The stiff plastic shell of a forearm brace needs something soft between it and the wearer's skin. Ten braces are made a year.

The shell is an open trough, 165 mm long, under the arm. Measured from its rear edge, it is 86 mm wide inside over the first 8 mm, with sides of 36 mm radius. It tapers to 66 mm wide with 22 mm radius at 110 mm, and keeps that size to the front. Its long rims end 2 mm below the middle of the arm. A metal strip with three screw heads lies flush in its floor. Up to 4 mm is free between shell and arm.

The shell carries a prosthetic hand. When the wearer leans on that hand, the rear edge presses up into the forearm with about 50 N. The brace is worn indoors, on bare skin.

The plastic's edges are the danger, more than its surface: 50 N on a thin rear rim would cut into the arm. So the lining covers the whole inside and stands 2 mm past the shell at both ends and along both long rims. Skin meets felt before it meets plastic.

I use orthopaedic felt, 3 mm thick, within the 4 mm that is free. It also covers the metal strip and its screw heads.

The trough tapers, and a flat piece laid into it would wrinkle. The felt is therefore steamed and shaped over a last of the forearm, which needs no mould. It comes out as one open half tube, 169 mm long, with no seam under the arm, and is glued into the shell.

The model, in CadQuery:

```python
"""Splint lining."""

import cadquery as cq

SPLINT_ROWS = [(0, 39, 14), (8, 39, 14), (110, 25, 22), (165, 25, 22)]  # x, radius of the two sides, flat between them
SPLINT_T, SPLINT_SEAM = 3, -2  # the shell ends below the arm's middle, for draft
LINING_T, LINING_PAST = 3, 2  # orthopaedic felt lines the whole shell, and stands past its rims


def forearm(inset=0.0, past=0.0):
    """The brace from outside, or with an inset the forearm in it."""
    first, *middle, last = SPLINT_ROWS
    rows = [(first[0] - past, *first[1:]), *middle, (last[0] + past, *last[1:])]
    sections = [
        cq.Sketch().slot(flat, 2 * (radius - inset)).moved(cq.Location((0, 0, x)))
        for x, radius, flat in rows
    ]
    return cq.Workplane("YZ").placeSketch(*sections).loft(ruled=True)


upper_half = cq.Workplane("XY", origin=(0, 0, SPLINT_SEAM + LINING_PAST)).box(
    400, 200, 100, centered=(True, True, False)
)

lining = (
    forearm(SPLINT_T, past=LINING_PAST)
    .cut(forearm(SPLINT_T + LINING_T, past=LINING_PAST + 1))
    .cut(upper_half)
)

result = lining
```
